A two-armed robot stands on one upright, which carries both arms and a camera. Heights are from its lower end.

- Below: a 15 mm foot plate with four holes for M10 screws, on a 50 mm square about the upright's axis, and a corner bracket at the front and at the back, each with two M6 screws 50 mm apart at 60 mm.
- Left and right: an arm mount on each of two opposite faces, 100 mm apart. Each takes M6 screws on two vertical lines 50 mm apart, at 949 and 1,023 mm.
- Front: a camera bracket, two M6 screws 50 mm apart at 1,547 mm.
- Top: side plates that end at 1,571 mm, with M6 screws on the same lines at 1,453 and 1,553 mm.
- Technicians must be able to shift all of these, except those at the foot, in height.
- Load: 96 N m forward in steady work, 240 N m for moments. Lean at 985 mm: 0.5 mm at most in steady work.
- Dry indoor use; 100 a year.

Everything above the foot is held by M6 screws on lines 50 mm apart and must move up and down. That calls for continuous slots, so I use a 100 x 100 mm extruded profile in 6063-T6 with two slots in each face. Their 10 mm mouths take M6 slot nuts. The saw cuts it to 1,571 mm, level with the side plates.

The section is hollow, with 3 mm outer walls, and has a second moment of about 3.7 × 10⁶ mm⁴. In steady work it leans 96 N m × (0.985 m)² / (2 × 70 GPa × 3.7 × 10⁶ mm⁴) = 0.2 mm.

Behind the slots each quarter keeps a solid core about 20 mm square. The lower end is tapped there, M10 and 24 mm deep, to match the foot. At 240 N m the rear pair, 75 mm from the front edge, would pull 240 / 0.075 / 2 = 1.6 kN per screw without help from the corner brackets.

CAD program (FreeCAD, mm):

```python
"""Column."""

import math
import FreeCAD as App
import Part
from FreeCAD import Vector


def sin(angle):
    return math.sin(math.radians(angle))


def cos(angle):
    return math.cos(math.radians(angle))


FOOT_THICK = 15
COLUMN, COLUMN_TOP, COLUMN_WALL = 100, 1586, 3
SLOT_AT, SLOT_MOUTH, SLOT_LIP, SLOT_WIDTH, SLOT_DEPTH = 25, 10, 5, 20, 13  # 50 series profile, slot 10
FACE = COLUMN / 2
PITCHES = {2: 0.4, 2.5: 0.45, 3: 0.5, 4: 0.7, 5: 0.8, 6: 1, 8: 1, 10: 1.5}  # M8 is the fine thread, M8 x 1


def tapped(places, m, depth):
    core = m - PITCHES[m]
    end = depth + 2 * PITCHES[m]
    thread = Part.makeCylinder(m / 2, depth)
    drilled = Part.makeCylinder(core / 2, end - depth, Vector(0, 0, depth))
    tip = Part.makeCone(core / 2, 0, 0.3 * core, Vector(0, 0, end))
    hole = thread.multiFuse([drilled, tip]).removeSplitter()
    return [hole.translated(place) for place in places]


def both(width):
    return -width / 2, width / 2


def rounded(*corners):
    """A face through corners (x, y); a third number rounds that corner."""
    turns = []
    for before, here, after in zip(corners[-1:] + corners[:-1], corners, corners[1:] + corners[:1]):
        p, r = Vector(here[0], here[1], 0), here[2]
        back, on = ((Vector(q[0], q[1], 0) - p).normalize() for q in (before, after))
        half = back.getAngle(on) / 2
        run = r / math.tan(half)
        middle = p + (back + on).normalize() * (r / math.sin(half) - r)
        turns.append((p + back * run, middle, p + on * run))
    edges = []
    for (start, middle, end), (following, _, _) in zip(turns, turns[1:] + turns[:1]):
        edges.append(Part.Arc(start, middle, end).toShape())
        edges.append(Part.LineSegment(end, following).toShape())
    return Part.Face(Part.Wire(edges))


def column_section():
    quarters = lambda corners: [[(x * cos(a) - y * sin(a), x * sin(a) + y * cos(a), r) for x, y, r in corners] for a in (0, 90, 180, 270)]
    mouth, wide, lip, floor, inner = SLOT_MOUTH / 2, SLOT_WIDTH / 2, FACE - SLOT_LIP, FACE - SLOT_DEPTH, FACE - COLUMN_WALL
    half = [(FACE, -mouth, 1), (lip, -mouth, 0.5), (lip, -wide, 0.5), (floor + 4, -wide, 1), (floor, -mouth - 1, 1)]
    slot = half + [(x, -y, r) for x, y, r in half[::-1]]
    outline = sum(quarters([(x, y + at, r) for at in (-SLOT_AT, SLOT_AT) for x, y, r in slot] + [(FACE, FACE, 3)]), [])
    bay, boss, web = SLOT_AT - wide - COLUMN_WALL, SLOT_AT - 8.5, floor - COLUMN_WALL
    middle = sum(quarters([(web + 1, -boss, 2), (web + 5.5, -bay, 2), (inner, -bay, 2), (inner, bay, 2), (web + 5.5, bay, 2), (web + 1, boss, 2), (boss, boss, 8)]), [])
    near = SLOT_AT + wide + COLUMN_WALL
    return outline, [middle, *quarters([(near, near, 1.5), (inner, near, 1.5), (inner, inner, 1.5), (near, inner, 1.5)])]


def column_screws(z):
    return [Vector(x, y, z) for x in both(2 * SLOT_AT) for y in both(2 * SLOT_AT)]


def column_bores():
    return tapped(column_screws(0), 10, 24)


outline, voids = column_section()
length = Vector(0, 0, COLUMN_TOP - FOOT_THICK)
column = rounded(*outline).extrude(length)
column = column.cut([rounded(*void).extrude(length) for void in voids])
column = column.cut(column_bores())

result = column
Part.show(result)
```
